Design the driven wheel of a band saw. It takes its torque from a belt pulley on its back and pulls the blade round. Datum: the blade's middle plane, y = 0, with y rearward.
- Shaft: 19.98 mm diameter, with a shoulder at y = 19 mm and its front end, tapped M8 left-hand, at y = -16 mm. A 6 mm key stands 2.5 mm proud and is straight for 22 mm.
- Tyre: rubber, 23 mm wide, moulded with a 343.4 mm bore; it must not creep sideways.
- Pulley: seats at y = 15 mm. It has a 44 mm bore and a 6 mm web with three 6.6 mm holes, evenly spaced on a 42 mm radius.
- Blade pull 1,400 N; torque up to 18.7 N m; speed up to 675 rpm.
- Fine sawdust all round.
- 3,000 a year.

A 346 mm wheel that turns at 675 rpm should be light and run true. Gravity die casting in A356 gives rim, spokes and hub in one piece. The tyre's seat, bore and pulley seat are then turned, and the wheel is balanced.

The seat is 23 mm wide between two flanges 1 mm high, which keep the tyre from creeping. They can't hold it down: it is stretched by only 0.2%, and at 675 rpm a loose rubber ring would grow by several per cent and lift over them. So the tyre is also glued to its seat with contact cement. Six spokes, 22 mm wide and 13 mm thick in the middle, join rim and hub. They are curved, so they can bend a little as the casting shrinks in its mould.

The hub is 36 mm long, from y = -17 to 19 mm. It stands 1 mm past the shaft's end, so a bolt and washer clamp it against the shoulder. The torque passes straight from the pulley to the rim, so the key only has to turn the shaft along with the wheel.

A 43.96 mm spigot centres the pulley, and three bosses with M6 threads hold it.

The model, in FreeCAD:

```python
"""Lower wheel."""

import math
import FreeCAD as App
import Part
from FreeCAD import Vector

SIDES = (1, -1)
RIM_R = 173
TYRE_SEAT_R = 172
RIM_INNER_R = 166
WHEEL_HALF = 13
TYRE_HALF = 11.5
HUB_D, HUB_FRONT, HUB_BACK, WHEEL_STOCK = 50, -17, 15, 1.5
PULLEY_SPIGOT = 44
WHEEL_KEY = (6, 3.5, 2.8)
SPOKES = 6
SPOKE_PATH = ((0, 18), (25, 95), (1, 174))
SPOKE_HALF, SPOKE_SIDE, SPOKE_CROWN, SPOKE_WEB, WINDOW_CORNER = 10, 2, 6.5, 22, 6
WEB_HALF, HUB_WEB_FLATS, HUB_WEB_TURN, RIM_WEB_R = 2.5, 100, 12, 149
SHAFT_D = 20
SHAFT_COLLAR_Y = 19
PULLEY_SCREW_R = 42
PULLEY_SCREW_ANGLES = (14, 134, 254)
AXIS = Vector(0, 1, 0)


def polar(radius, angle):
    """A point in the XZ plane, the angle running from X towards Z."""
    return Vector(radius * math.cos(math.radians(angle)), 0, radius * math.sin(math.radians(angle)))


PULLEY_SCREWS = [polar(PULLEY_SCREW_R, angle) for angle in PULLEY_SCREW_ANGLES]


def line(a, b):
    return Part.LineSegment(a, b).toShape()


def arc(centre, a, b):
    """The shorter arc from a to b about a centre."""
    middle = centre + (a + b - centre * 2).normalize() * (a - centre).Length
    return Part.Arc(a, middle, b).toShape()


def boss(d, start, end, place=Vector(0, 0, 0), draft=0):
    """A round boss along Y; with draft it narrows from start to end."""
    base, length = place + AXIS * start, end - start
    if draft:
        return Part.makeCone(d / 2, d / 2 - length * math.tan(math.radians(draft)), length, base, AXIS)
    return Part.makeCylinder(d / 2, length, base, AXIS)


def turned(*corners):
    """Revolves corners (radius, place along the axis) or (radius, place, fillet) about Y; the first corner is sharp."""
    first = pen = Vector(*corners[0][:2])
    edges = []
    for i in range(1, len(corners)):
        corner = Vector(*corners[i][:2])
        if len(corners[i]) == 3:
            radius = corners[i][2]
            back = (Vector(*corners[i - 1][:2]) - corner).normalize()
            ahead = (Vector(*corners[(i + 1) % len(corners)][:2]) - corner).normalize()
            half = back.getAngle(ahead) / 2
            start = corner + back * (radius / math.tan(half))
            finish = corner + ahead * (radius / math.tan(half))
            centre = corner + (back + ahead).normalize() * (radius / math.sin(half))
            edges += [line(pen, start), arc(centre, start, finish)]
            pen = finish
        else:
            edges.append(line(pen, corner))
            pen = corner
    edges.append(line(pen, first))
    return Part.Face(Part.Wire(edges)).revolve(Vector(0, 0, 0), AXIS, 360)


def window_outline(path, inset):
    """The window between two spokes, in the XZ plane, drawn in by inset."""
    far = path.Center.Length
    lead = math.degrees(math.atan2(path.Center.z, path.Center.x))
    normal, along = polar(1, HUB_WEB_TURN + 30), polar(1, HUB_WEB_TURN + 120)
    rim_r, hub_r = RIM_WEB_R - WINDOW_CORNER, HUB_WEB_FLATS / 2 + WINDOW_CORNER
    flanks = []
    for side, turn in ((1, lead), (-1, lead - 360 / SPOKES)):
        centre = polar(far, turn)
        reach = path.Radius + side * (SPOKE_WEB / 2 + WINDOW_CORNER)
        flank = path.Radius + side * (SPOKE_WEB / 2 + inset)
        # centres of the corner rounds at the rim and at the hub
        swing = math.acos((rim_r**2 + far**2 - reach**2) / (2 * rim_r * far))
        top = polar(rim_r, turn - math.degrees(swing))
        drop = math.sqrt(reach**2 - (hub_r - centre.dot(normal)) ** 2)
        foot = normal * hub_r + along * (centre.dot(along) - drop)
        at_rim = top * ((RIM_WEB_R - inset) / rim_r)
        upper = centre + (top - centre) * (flank / reach)
        lower = centre + (foot - centre) * (flank / reach)
        at_hub = foot - normal * (WINDOW_CORNER - inset)
        flanks.append((centre, top, foot, at_rim, upper, lower, at_hub))
    (c1, top1, foot1, rim1, upper1, lower1, hub1), (c2, top2, foot2, rim2, upper2, lower2, hub2) = flanks
    return Part.Wire([
        arc(Vector(0, 0, 0), rim2, rim1),
        arc(top1, rim1, upper1),
        arc(c1, upper1, lower1),
        arc(foot1, lower1, hub1),
        line(hub1, hub2),
        arc(foot2, hub2, lower2),
        arc(c2, lower2, upper2),
        arc(top2, upper2, rim2),
    ])


def spoke_solid(path, start, end, edge):
    """A crowned section swept round the spoke's arc."""
    across = (start - path.Center).normalize()

    def at(y, offset):
        return start + AXIS * y + across * offset

    edges = []
    for way in SIDES:
        a, b = at(way * SPOKE_SIDE, way * SPOKE_HALF), at(way * SPOKE_SIDE, -way * SPOKE_HALF)
        edges.append(Part.Arc(a, at(way * SPOKE_CROWN, 0), b).toShape())
        edges.append(line(b, at(-way * SPOKE_SIDE, -way * SPOKE_HALF)))
    angle = math.degrees((start - path.Center).getAngle(end - path.Center))
    spoke = Part.Face(Part.Wire(edges)).revolve(path.Center, Vector(0, -1, 0), angle)
    return spoke.common(boss(2 * (RIM_INNER_R + 3), -edge, edge))


def wheel_casting():
    """Gravity die cast, parted in the blade's plane, with stock on rim and hub."""
    front, back, edge, hub = HUB_FRONT - WHEEL_STOCK, HUB_BACK + WHEEL_STOCK, WHEEL_HALF + WHEEL_STOCK, HUB_D / 2
    half_rim = [(RIM_INNER_R, WEB_HALF, 3), (RIM_INNER_R + 2, edge), (RIM_R + WHEEL_STOCK, edge)]
    wheel = turned((0, front), (hub - 4, front), (hub - 0.5, HUB_FRONT + 2), (hub, -WEB_HALF, 3),
                   *[(r, -y, *radius) for r, y, *radius in half_rim], (RIM_R + WHEEL_STOCK + 0.6, 0),
                   *reversed(half_rim), (hub, WEB_HALF, 3), (hub - 0.5, back), (0, back))

    points = [Vector(x, 0, z) for x, z in SPOKE_PATH]
    path = Part.Circle(*points)
    outer = window_outline(path, 0)
    inner = window_outline(path, WEB_HALF * math.tan(math.radians(5)))
    windows = [Part.makeLoft([outer.translated(AXIS * (side * WEB_HALF)), inner], True, True) for side in SIDES]
    spoke = spoke_solid(path, points[0], points[2], edge)

    turns = [360 * k / SPOKES for k in range(SPOKES)]
    wheel = wheel.cut([window.rotated(Vector(0, 0, 0), AXIS, turn) for turn in turns for window in windows])
    wheel = wheel.multiFuse([spoke.rotated(Vector(0, 0, 0), AXIS, turn) for turn in turns])
    return wheel.removeSplitter()


def lower_wheel_casting():
    """With a spigot and three bosses for the pulley"""
    bosses = [boss(PULLEY_SPIGOT + 2 * WHEEL_STOCK, HUB_BACK, SHAFT_COLLAR_Y + WHEEL_STOCK, draft=2)]
    for place in PULLEY_SCREWS:
        bosses.append(boss(15, 1, HUB_BACK + WHEEL_STOCK, place, draft=3))
    wheel = wheel_casting().multiFuse(bosses).removeSplitter()
    return wheel.cut(boss(SHAFT_D - WHEEL_STOCK, HUB_FRONT - WHEEL_STOCK, SHAFT_COLLAR_Y + WHEEL_STOCK, draft=2))


def turned_rim(wheel):
    """The tyre's seat between two flanges, and the hub's face."""
    half = [(RIM_INNER_R, WHEEL_HALF + 3), (RIM_INNER_R, WHEEL_HALF), (RIM_R, WHEEL_HALF), (RIM_R, TYRE_HALF), (TYRE_SEAT_R, TYRE_HALF)]
    wheel = wheel.cut(turned((RIM_R + 4, WHEEL_HALF + 3), *half, *[(r, -y) for r, y in reversed(half)], (RIM_R + 4, -WHEEL_HALF - 3)))
    return wheel.cut(boss(HUB_D, HUB_FRONT - WHEEL_STOCK, HUB_FRONT))


def keyed_bore(wheel, d, key, start, end):
    width, _, depth = key
    wheel = wheel.cut(boss(d, start, end))
    return wheel.cut(Part.makeBox(width, end - start, d / 2 + depth, Vector(-width / 2, start, 0)))


spigot, end = PULLEY_SPIGOT / 2 - 0.02, SHAFT_COLLAR_Y + WHEEL_STOCK
wheel = turned_rim(lower_wheel_casting())
wheel = wheel.cut(turned((0, end), (0, SHAFT_COLLAR_Y), (spigot, SHAFT_COLLAR_Y), (spigot, HUB_BACK), (55, HUB_BACK), (55, end)))
for place in PULLEY_SCREWS:
    wheel = wheel.cut(boss(6, -10, HUB_BACK, place))
wheel = keyed_bore(wheel, SHAFT_D, WHEEL_KEY, HUB_FRONT, SHAFT_COLLAR_Y)  # keyed hub 20

result = wheel.removeSplitter()
Part.show(result)
```
